This part holds the outer ring of a 10 × 21 × 5 mm roller bearing, on which an optical head tilts ±5°. It is screwed behind the head's front plate and tilts with it.

Datum: pivot axis, z forward from the fixed base behind.
- Bearing from z = 2.5 to 7.5. The front plate's rear face, at z = 7.5, must clamp the outer ring.
- Four M4 screws come through the front plate at (−17, ±12.5) and (11, ±12.5).
- A fixed lock stem, 5 mm across, passes at (4.5, 19).
- A 0.3 mm lock blade is held on the rear by M2 screws at (14.85, 3.07) and (18.12, −1.97), and needs 0.1 mm of air to the base. Pockets 2 mm deep in the base take the screws' heads.
- Ears of the front plate begin at x = 21.5.
- Head weight 8 N, 38 mm forward at most.
- A mirrored head uses the same part: 120 a year in all.

Blade and air take 0.4 mm behind the plate, and the front plate limits it at 7.5 mm. That leaves a plate 7 mm thick, 0.1 mm short of the front plate. It is milled from aluminium 6061-T6 and measures 47.5 × 40 mm, ending 0.5 mm before the ears.

The bearing seat is bored to 21 mm and only 4.9 mm deep, so the 5 mm ring stands 0.1 mm proud and the four M4 screws clamp it. Behind it a 2.1 mm lip with a 17 mm bore holds the outer ring and stays clear of the inner one.

When the head tilts, the lock stem moves 19 × sin 5° = 1.7 mm each way relative to the plate. A notch 9 mm wide passes the 5 mm stem with 0.3 mm left at each end. The notch is repeated on the opposite edge and the M2 threads are mirrored about y = 0, so the plate, turned half round, fits the mirrored head.

CAD program (CadQuery, mm):

```python
"""Bearing plate. Here z = 0 is the back of the 7 mm thick fixed base, so every z is 7 mm more than in the brief."""

from math import cos, radians, sin
import cadquery as cq

LEAD_IN = 0.3
NIP = 0.1  # by which the bearing ring stands proud of its seat, so that the front plate clamps it
TILT_BASE_T = 7
TILT_GAP = 0.4
SLANT_X, SLANT_H, SLANT_SPLIT, SLANT_FACE = (-26.5, 21), 40, 14.5, 22
SLANT_SCREWS = [(x, y) for x in (-17, 11) for y in (-12.5, 12.5)]
PITCH_LOCK = (4.5, 19)
RING_D = 21
RING_W = 5
RING_LIP = 17
LOCK_WAY = (9, 5.6)
BLADE_SCREWS = (19, 25)
BLADE_HEADING = {"pitch": -57, "yaw": 175}
YAW_LOCK = (0, -18.5)
BOTH = (-1, 1)
LOCK_AT = {"pitch": PITCH_LOCK, "yaw": YAW_LOCK}


def turned(x, y, angle):
    a = radians(angle)
    return x * cos(a) - y * sin(a), x * sin(a) + y * cos(a)


def blade_screws(kind):
    """Where a lock's blade is screwed to the moving plate."""
    return [tuple(a + b for a, b in zip(LOCK_AT[kind], turned(run, 0, BLADE_HEADING[kind]))) for run in BLADE_SCREWS]


def lock_notch(side):
    """Lets this plate and the front plate swing past the lock's stem."""
    floor = PITCH_LOCK[1] - LOCK_WAY[1] / 2 - 0.5
    return (
        cq.Workplane("XY")
        .center(PITCH_LOCK[0], side * (floor + SLANT_H) / 2)
        .rect(LOCK_WAY[0], SLANT_H - floor)
        .extrude(SLANT_FACE)
        .edges("|Z")
        .fillet(LOCK_WAY[1] / 2)
    )


low = TILT_BASE_T + TILT_GAP
part = (
    cq.Workplane("XY", origin=(sum(SLANT_X) / 2, 0, low))
    .rect(SLANT_X[1] - SLANT_X[0], SLANT_H)
    .extrude(SLANT_SPLIT - NIP - low)
    .edges("|Z")
    .fillet(1)
)

# the bearing's seat with its lead-in, and the lip behind it
part = (
    part.faces(">Z")
    .workplane(origin=(0, 0, 0))
    .cboreHole(RING_LIP, RING_D, RING_W - NIP)
    .faces(">Z")
    .edges(cq.selectors.RadiusNthSelector(-1))
    .chamfer(LEAD_IN)
)

part = part.faces(">Z").workplane(origin=(0, 0, 0)).pushPoints(SLANT_SCREWS).hole(4)

for s in BOTH:  # one lock for each hand
    part = part.cut(lock_notch(s))
    part = (
        part.faces(">Z")
        .workplane(origin=(0, 0, 0))
        .pushPoints([(x, s * y) for x, y in blade_screws("pitch")])
        .hole(2)
    )

result = part
```
